Please design the pulley that drives a robot's tool rotation. Two equal ones sit 236 mm apart and share an HTD belt of 8 mm pitch, 776 mm long and 20 mm wide. A roller on the belt's back tightens it, and has a flange on each side of the belt.

Measure from the outer face of the shaft's ball bearing, whose outer ring starts at 53 mm diameter. The hollow shaft is 35.02 mm thick and ends at 23 mm. Its key, 6 × 6 × 20, is centred at 11 mm. The belt runs from 15 to 35 mm.

A second shaft of 15 mm comes out through the hollow one and turns at its own speed. Its ball bearing, 15 × 42 × 13, must be carried from 23.5 to 36.5 mm. Another pulley's rim starts at 38 mm.

Torque is 31 Nm, with peaks of 93 Nm. The room is dry and closed. We need 800 a year.

Two pulleys of 36 teeth use 2 × 236 + 36 × 8 = 760 mm of belt. The remaining 16 mm gives the roller its path. At this size the peak pull is 93 / 0.0458 = 2.0 kN.

The pulley is turned from C45, its tooth grooves are milled and its keyway is broached. It is then blackened.

It does two jobs. The first 23.5 mm of its bore fits the hollow shaft at 35 mm. Beyond the shaft's end the bore widens to 41.98 mm and holds the second shaft's bearing under the belt, so that bearing takes no extra length.

The hub is 49 mm across and stays clear of the first bearing's outer ring. The toothed face is 22 mm wide and ends at 36 mm, 2 mm short of the next rim. One flange of 96 mm guides the belt on the inner side, and the roller's flange holds it on the outer side. An M6 set screw goes in from a tooth gap, opposite the key, and sits below the belt.

The model, in FreeCAD:

```python
"""A6 pulley, for the tool's rotation. z runs outward along the shaft; the first bearing's outer face, from which the brief measures, lies at z = 135."""

import math
import FreeCAD as App
import Part
from FreeCAD import Vector

X = Vector(1, 0, 0)
Z = Vector(0, 0, 1)
PRESS = 0.02
LEAD = 0.8
SET_SCREW = 6
TAP_PAST = 3

MIDDLE_D = 35
SEAT_6302 = 42 - PRESS
KEY = (6, 6, 20)
STUB_END = 158
PULLEY_TEETH = 36
BELT_PITCH = 8
BELT_WIDTH = 20
BELT_PLANE = 150
PULLEY_D = PULLEY_TEETH * BELT_PITCH / math.pi - 1.37


def turned(profile):
    """A profile (radius, height) revolved about z."""
    points = [Vector(r, 0, z) for r, z in profile]
    return Part.Face(Part.makePolygon(points + points[:1])).revolve(Vector(), Z, 360)


def set_screw_hole(hub_d, shaft_d, z):
    """Through a hub's wall, opposite its key."""
    depth = (hub_d - shaft_d) / 2 + TAP_PAST
    return Part.makeCylinder(SET_SCREW / 2, depth + 1, Vector(-hub_d / 2 - 1, 0, z), X)


def key_depth(key):
    return {5: 3, 6: 3.5, 10: 5}[key[0]]  # DIN 6885


def keyway_top(d, key):
    return d / 2 + key[1] - key_depth(key) + 0.3


def keyway(d, low, high, key):
    return Part.makeBox(keyway_top(d, key), key[0], high - low, Vector(0, -key[0] / 2, low))


COUPLING = 135
BEARING_AT = STUB_END + 0.5
HUB_D = 49
GROOVE_D, GROOVE_DEPTH, PULLEY_FLANGE_D = 5.2, 3.4, 96
low, high = BELT_PLANE - 1, BELT_PLANE + BELT_WIDTH + 1
flange = low - 2.5

hub_r, flange_r, pulley_r = HUB_D / 2, PULLEY_FLANGE_D / 2, PULLEY_D / 2
bore_r, seat_r = MIDDLE_D / 2, SEAT_6302 / 2

outside = [
    (hub_r - LEAD, COUPLING),
    (hub_r, COUPLING + LEAD),
    (hub_r, flange),
    (flange_r - LEAD, flange),
    (flange_r, flange + LEAD),
    (flange_r, low - LEAD),
    (flange_r - LEAD, low),
    (pulley_r, low),
    (pulley_r, high - LEAD),
    (pulley_r - LEAD, high),
]
inside = [
    (bore_r + LEAD, COUPLING),
    (bore_r, COUPLING + LEAD),
    (bore_r, BEARING_AT - LEAD),
    (bore_r + LEAD, BEARING_AT),
    (seat_r, BEARING_AT),
    (seat_r, high - LEAD),
    (seat_r + LEAD, high),
]
piece = turned(outside + inside[::-1])
piece = piece.cut(set_screw_hole(PULLEY_D, MIDDLE_D, STUB_END - 5))

root = PULLEY_D / 2 - GROOVE_DEPTH
r = GROOVE_D / 2
start, end = Vector(root + r, -r, low), Vector(root + r, r, low)
outer_start, outer_end = Vector(root + 9, -r, low), Vector(root + 9, r, low)
outline = Part.Wire([
    Part.LineSegment(start, outer_start).toShape(),
    Part.LineSegment(outer_start, outer_end).toShape(),
    Part.LineSegment(outer_end, end).toShape(),
    Part.Arc(end, Vector(root, 0, low), start).toShape(),
])
groove = Part.Face(outline).extrude(Z * (high - low))
piece = piece.cut([groove.rotated(Vector(), Z, 360 * k / PULLEY_TEETH) for k in range(PULLEY_TEETH)])
piece = piece.cut(keyway(MIDDLE_D, COUPLING, BEARING_AT, KEY))

result = piece.removeSplitter()
Part.show(result)
```
